- Holds a drone's two folded propeller blades still while it travels by road; removed before flight.
- Sits on a 30 mm arm tube, 232 mm inboard of the motor's shaft. Datum: the tube's axis.
- The blades lie side by side, 72 mm above the axis, along the tube. Together they span 79 mm across it, from −41 to +38. Each is up to 2.5 mm thick but pitched, so it stands about 6 mm tall.
- Fitted and removed sideways by one hand, often gloved, without tools. The blades must be freed without sliding the holder along them.
- Must not mark the blades or tube.
- Loads: jolts on farm tracks only. Wet, some spray residue.
- 300 a year.

Soft contact and a flat outline both point to firm foam sheet, 20 mm thick and laser cut. At 300 a year there is no case for a mould.

The blades sit in a slot 86 × 5 mm. It is a little lower than they stand, so the foam pinches them and stops rattle, and 7 mm of spare width takes up placing errors. The 10 mm band above the slot is parted at one side and hooks under the cradle's toe. Unhooked, it lifts, and the blades are free.

Below, a jaw with a 27 mm bore squeezes the 30 mm tube. Its mouth narrows to 20 mm and flares outward to guide it on from the side. Foam is weak in tension, so 21 mm of it surrounds the bore. I expect it to pull off at some 5 N, which needs a test on a rough track.

An 82 mm wide web joins jaw and cradle, and a tab beside the jaw gives the hand a grip.

The part in FreeCAD (millimetres):

```python
"""Foam holder. The tube's axis is the z axis, and y points up to the blades."""

import FreeCAD as App
import Part
from FreeCAD import Vector

BELL_TOP = 66
HUB_T = 5
WASHER_T = 0.5
ROOT_W = 28
ROOT_T = 10
BLADE_Z = BELL_TOP + HUB_T + WASHER_T + ROOT_T / 2
BLADE = [(15, ROOT_W / 2, -ROOT_W / 2, 0, ROOT_T, ROOT_T, 0), (32, 15, -17, 8, 6.4, 5, 0), (56, 20, -26, 17, 5.2, 1.4, 0), (85, 24, -34, 18, 4.4, 1, -0.5), (120, 23, -32, 15, 3.9, 1, -1.5),
         (160, 21, -27, 12, 3.4, 1, -2.5), (200, 18, -23, 10, 2.9, 1, -3.5), (232, 15.5, -19, 8, 2.5, 1, -4.5), (272, 11, -14, 7, 2, 1, -5.5), (298, 3, -10, 6, 1.5, 1, -6.5)]
HOLDER_Z = BLADE_Z + BLADE[7][6]
HOLDER_SLOT, HOLDER_GAP = (86, 5), 1.2  # the slot pinches the blades
FOAM_T, FOAM_WEB, FOAM_JAW = 20, 10, (27, 20, 21)


def slab(x, y, width, height, radius=0):
    """A plate of the holder's thickness with its low corner at x, y, and rounded upright edges."""
    box = Part.makeBox(width, height, FOAM_T, Vector(x, y, -FOAM_T / 2))
    if radius:
        box = box.makeFillet(radius, [e for e in box.Edges if e.BoundBox.ZLength > FOAM_T / 2])
    return box


def slot(center, point, height):
    """A plate with round ends, from its middle and the centre of one end."""
    along = center - point
    far = center + along
    end = Vector(along).normalize() * (height / 2)
    side = Vector(-end.y, end.x, 0)
    wire = Part.Wire([
        Part.LineSegment(point - side, far - side).toShape(),
        Part.Arc(far - side, far + end, far + side).toShape(),
        Part.LineSegment(far + side, point + side).toShape(),
        Part.Arc(point + side, point - end, point - side).toShape(),
    ])
    plate = Part.Face(wire).extrude(Vector(0, 0, FOAM_T))
    return plate.translated(Vector(0, 0, -FOAM_T / 2))


def blade_cradle(web, hook):
    """A cradle for both folded blades, and a strap over them that is hooked under the cradle's toe."""
    (width, height), gap = HOLDER_SLOT, HOLDER_GAP
    right, top = width / 2, HOLDER_Z + height / 2
    bottom = HOLDER_Z - height / 2 - web
    parting = slab(right, bottom - gap, hook + gap, height + web + gap)
    parting = parting.cut(slab(right, bottom, hook, height + web - gap))

    cradle = slab(-right - web, bottom, width + 2 * web, height + 2 * web, 2)
    strap_h = height + 3 * web + gap
    strap = slab(right + 0.5, top + web - strap_h, 2 * hook + gap - 0.5, strap_h, 3)
    cradle = cradle.fuse(strap).removeSplitter()
    cradle = cradle.cut(slab(-right, HOLDER_Z - height / 2, width, height))
    return cradle.cut(parting).removeSplitter()


def jaw_opening(bore, mouth):
    """The undersize seat for the tube, and the flared mouth through which it is pushed on from the side."""
    neck, lip = mouth / 2, mouth / 2 + 14
    seat = Part.makeCylinder(bore / 2, 2 * FOAM_T, Vector(0, 0, -FOAM_T))
    points = [(0, -neck), (12, -neck), (44, -lip), (44, lip), (12, neck), (0, neck), (0, -neck)]
    flare = Part.Face(Part.makePolygon([Vector(x, y, -FOAM_T) for x, y in points]))
    return seat.fuse(flare.extrude(Vector(0, 0, 2 * FOAM_T)))


holder = Part.makeCylinder(FOAM_JAW[0] / 2 + FOAM_JAW[2], FOAM_T, Vector(0, 0, -FOAM_T / 2))
neck_w = HOLDER_SLOT[0] - 4
holder = holder.multiFuse([
    blade_cradle(FOAM_WEB, FOAM_WEB),
    slab(-neck_w / 2, 16, neck_w, HOLDER_Z - 20, 6),
    slot(Vector(-10, -20, 0), Vector(-18, -30, 0), 34),  # the grip
]).removeSplitter()
holder = holder.cut(jaw_opening(*FOAM_JAW[:2])).removeSplitter()

result = holder
Part.show(result)
```
